Job: close the bearing seat on one cheek of a robot's shoulder, and carry an encoder read head and a push-on dust cap.

Datum is the cheek's outer face, outward positive; angles run from straight ahead, anticlockwise seen from outside.
- The bearing's outer ring, 90 mm across, stands 1.5 mm proud. It must be free to float endways by about half a millimetre, but not come out.
- Cheek: six M3 threads on a 97 mm circle, the first at 30°.
- A 76 mm magnetic ring turns from 6.5 to 10.5 mm. The read head, 5 mm thick, must face its rim; its two M2 screws stand 16 mm apart, centred on radius 44 at 120°.
- The head's lead passes into the cheek at radius 48.5, 180°. A 2 mm setting pin passes at radius 48.5, 0°.
- The cap's O-ring grips a round lip of 103 mm.

No joint load reaches it. 40 a year, dry indoor use.

Everything that matters here is round and concentric, so it is a ring turned from 6061, then drilled.

The underside has a recess 90.04 mm across and 2 mm deep. It slips over the proud bearing ring and so centres the retainer, while the extra 0.5 mm of depth leaves the ring free to float. Above it the bore closes to 83 mm, small enough to keep the bearing in. The magnetic ring turns 0.5 mm above the retainer's top.

I make it 6 mm thick because that puts the read head from 6 to 11 mm, level with the magnet at 6.5 to 10.5. The outside is the cap's 103 mm lip itself. Its top edge has a 20° lead-in, 1 mm long and rounded, so that the O-ring isn't cut as the cap goes on. The holes follow the neighbours: six of 3.4 mm, two for the head's M2 screws, 3.5 mm for the lead and 2.4 mm for the setting pin.

The part in build123d (millimetres):

```python
"""Shoulder retainer. Carries cap and read head; the bearing's outer ring floats under it."""

import math
from build123d import *

FIT = 0.02
MASTER_D = 2  # the setting pin: through cheek and upper arm it sets the shoulder's zero, with the arm level; here it passes with play
LEAD_IN = 0.4
CLEAR = {2: 2.4, 2.5: 2.9, 3: 3.4, 4: 4.5, 5: 5.5, 6: 6.6}


def polar(r, angle, centre=(0, 0)):
    return (centre[0] + r * math.cos(math.radians(angle)), centre[1] + r * math.sin(math.radians(angle)))


def ring(r, count, first=0, centre=(0, 0)):
    return [polar(r, first + 360 * k / count, centre) for k in range(count)]


def turned_by(points, angle):
    return [polar(math.hypot(x, y), angle + math.degrees(math.atan2(y, x))) for x, y in points]


MODULE_D = 90
FLANGE_R = 51.5
FLANGE_SCREWS = ring(48.5, 6, 30)
RETAINER_T = 6
SHOULDER_MASTER = (48.5, 0)
HEAD_SCREWS = [(0, -8), (0, 8)]  # of an encoder's read head
SHOULDER_HEAD_R = 44
SHOULDER_HEAD_ANGLE = 120
SHOULDER_HEAD_PORT = (-48.5, 0)
SHOULDER_HEAD_PORT_D = 3.5
LIP_LEAD, LIP_ANGLE, LIP_EDGE = 1, 20, 0.3  # the O-ring's lead-in to ISO 3601-2: length, angle and the radius of its edges
LIP_TAPER = LIP_LEAD * math.tan(math.radians(LIP_ANGLE))
ADD = Mode.ADD
CUT = Mode.SUBTRACT
STANDING = (Align.CENTER, Align.CENTER, Align.MIN)


def rounding(before, corner, after, r):
    """Start, middle and end of the arc that rounds a corner; a negative r gives a chamfer's ends."""
    a, b = (before - corner).normalized(), (after - corner).normalized()
    half = math.acos(max(-1, min(1, a.dot(b)))) / 2
    run = r / math.tan(half) if r > 0 else -r
    return corner + a * run, corner + (a + b).normalized() * (r / math.sin(half) - r) if r > 0 else None, corner + b * run


def edges_along(roundings):
    edges = []
    for (start, middle, end), following in zip(roundings, [*roundings[1:], None]):
        if (start - end).length > 1e-6:
            edges.append(Edge.make_line(start, end) if middle is None else Edge.make_three_point_arc(start, middle, end))
        if following and (end - following[0]).length > 1e-6:
            edges.append(Edge.make_line(end, following[0]))
    return edges


def outline(corners):
    """A face through (x, y) or (x, y, r): r rounds the corner, and a negative r chamfers it."""
    if sum(a[0] * b[1] - a[1] * b[0] for a, b in zip(corners, [*corners[1:], corners[0]])) < 0:
        corners = corners[::-1]
    points = [Vector(c[0], c[1]) for c in corners]
    ends = [rounding(points[k - 1], points[k], points[(k + 1) % len(points)], corner[2] if len(corner) > 2 else 0) for k, corner in enumerate(corners)]
    face = Face(Wire(edges_along([*ends, (ends[0][0], None, ends[0][0])])))
    return face if face.normal_at().Z > 0 else -face


def half_section(corners):
    """A turned piece's section through (radius, z) corners."""
    return Plane.XZ * outline(corners)


def posts(places, d, z0, z1, mode=ADD):
    with Locations(*[(x, y, min(z0, z1)) for x, y in places]):
        Cylinder(d / 2, abs(z1 - z0), align=STANDING, mode=mode)


def holes(places, d, z0, z1):
    posts(places, d, z0, z1, CUT)


def cap_lip(radius, height):
    """Section corners of the rim that a cap's O-ring slides onto, from its foot up."""
    return [(radius, 0), (radius, height - LIP_LEAD, LIP_EDGE), (radius - LIP_TAPER, height, LIP_EDGE)]


def head_screws(places, radius, angle):
    """Where the screws of a read head stand when it is set on that radius."""
    return turned_by([(radius + x, y) for x, y in places], angle)


with BuildPart() as retainer:
    revolve(half_section([(MODULE_D / 2 + FIT, 0, -LEAD_IN), *cap_lip(FLANGE_R, RETAINER_T), (41.5, RETAINER_T, -0.5), (41.5, 2), (MODULE_D / 2 + FIT, 2)]), Axis.Z)
    holes(FLANGE_SCREWS, CLEAR[3], 0, RETAINER_T)
    holes([SHOULDER_HEAD_PORT], SHOULDER_HEAD_PORT_D, 0, RETAINER_T)
    holes([SHOULDER_MASTER], MASTER_D + 0.4, 0, RETAINER_T)
    holes(head_screws(HEAD_SCREWS, SHOULDER_HEAD_R, SHOULDER_HEAD_ANGLE), 2, 0, RETAINER_T)

result = retainer.part
```
